This gear swings a whole track unit of a seabed crawler up and down, at 2.5 rpm and only now and then, with 254 N m rated and 380 N m at peak. It runs in oil. Take its inboard face as datum. The mating gear, module 2 with 92 teeth, is 167 mm away and 18 mm wide from that face. The hollow output shaft has a hexagon 40.9 mm across flats, starting at 9.7 mm. At 29.4 mm lies the inner ring of a crossed roller bearing, 50 mm bore and 63.8 mm outside, which the gear must press against the shaft's shoulder. The push comes from a screwed ring, 61.9 mm across and 6 mm thick, which bears on the gear at 9.4 mm and has to be centred by it. Yearly need: 8.

The distance fixes 75 teeth. At peak they carry 380 / 0.075 = 5.1 kN, which bends them with about 320 MPa over 18 mm of width. Quenched and tempered 42CrMo4 carries that. Case hardening would distort the hexagon, which can't be ground afterwards like a round bore. Since the gear turns slowly and seldom, I accept softer flanks and hob it from treated bar.

The hexagon is broached 41 mm across flats. About 20 mm of it engages, at roughly 70 MPa under peak torque. A 62 mm recess, 9.4 mm deep, centres the clamping ring. On the other side a 62 mm hub reaches to 29.4 mm and presses on the bearing's inner ring alone.

Eight 30 mm holes on a 99 mm circle take out weight. They leave 8 mm of rim below the teeth and 3.5 mm of wall round the recess.

The model, in FreeCAD:

```python
"""Swing wheel. Its inboard face lies on z = 0; GEAR_MID, SWING_BEARING_Z and SWING_CLAMP.z count from a plane 64.6 mm further inboard."""

import math
import FreeCAD as App
import Part
from FreeCAD import Vector

MODULE = 2
WHEEL_TEETH = 75
GEAR_W = 18
BACKLASH = 0.15
GEAR_MID = 63
GEAR_GAP = 3.2
SWING_BEARING_Z = 94
SWING_HEX = 41


class SWING_CLAMP:  # its face lies at z, on the wheel
    d = 62
    z = 74


def polar(r, angle):
    return Vector(r * math.cos(math.radians(angle)), r * math.sin(math.radians(angle)), 0)


def circle_of(pcd, count, start=0):
    return [polar(pcd / 2, start + 360 * k / count) for k in range(count)]


def teeth(module, count, backlash):
    """An involute gear of 20 degrees with a tooth on +x. The hob rounds its roots, which are drawn sharp"""
    pitch, pressure = module * count / 2, math.radians(20)
    base, root, tip = pitch * math.cos(pressure), pitch - 1.25 * module, pitch + module

    def half_tooth(r):
        a = math.acos(min(base / r, 1))
        return math.degrees((math.pi * module / 2 - backlash) / (2 * pitch) + math.tan(pressure) - pressure - math.tan(a) + a)

    flank = (root, pitch, tip)
    edges = []
    for a in (360 * k / count for k in range(count)):
        rising = [polar(r, a - half_tooth(r)) for r in flank]
        falling = [polar(r, a + half_tooth(r)) for r in reversed(flank)]
        next_root = polar(root, a + 360 / count - half_tooth(root))
        edges += [
            Part.Arc(*rising).toShape(),
            Part.LineSegment(rising[-1], falling[0]).toShape(),
            Part.Arc(*falling).toShape(),
            Part.LineSegment(falling[-1], next_root).toShape(),
        ]
    return Part.Face(Part.Wire(edges))


length = SWING_BEARING_Z - GEAR_MID - GEAR_GAP / 2
gear = teeth(MODULE, WHEEL_TEETH, BACKLASH).extrude(Vector(0, 0, GEAR_W))

boss = Part.makeCylinder(62 / 2, length - GEAR_W, Vector(0, 0, GEAR_W))
boss = boss.makeChamfer(0.5, [e for e in boss.Edges if e.CenterOfMass.z > length - 0.01])
wheel = gear.fuse(boss).removeSplitter()

recess = Part.makeCylinder(SWING_CLAMP.d / 2, SWING_CLAMP.z - GEAR_MID - GEAR_GAP / 2)  # centres the clamp ring
wheel = wheel.cut(recess)

corner = SWING_HEX / 2 / math.cos(math.radians(30))
hexagon = Part.Face(Part.makePolygon([polar(corner, 60 * k) for k in range(6)] + [polar(corner, 0)]))
wheel = wheel.cut(hexagon.extrude(Vector(0, 0, length)))

for spot in circle_of(99, 8):
    wheel = wheel.cut(Part.makeCylinder(30 / 2, GEAR_W, spot))

result = wheel
Part.show(result)
```
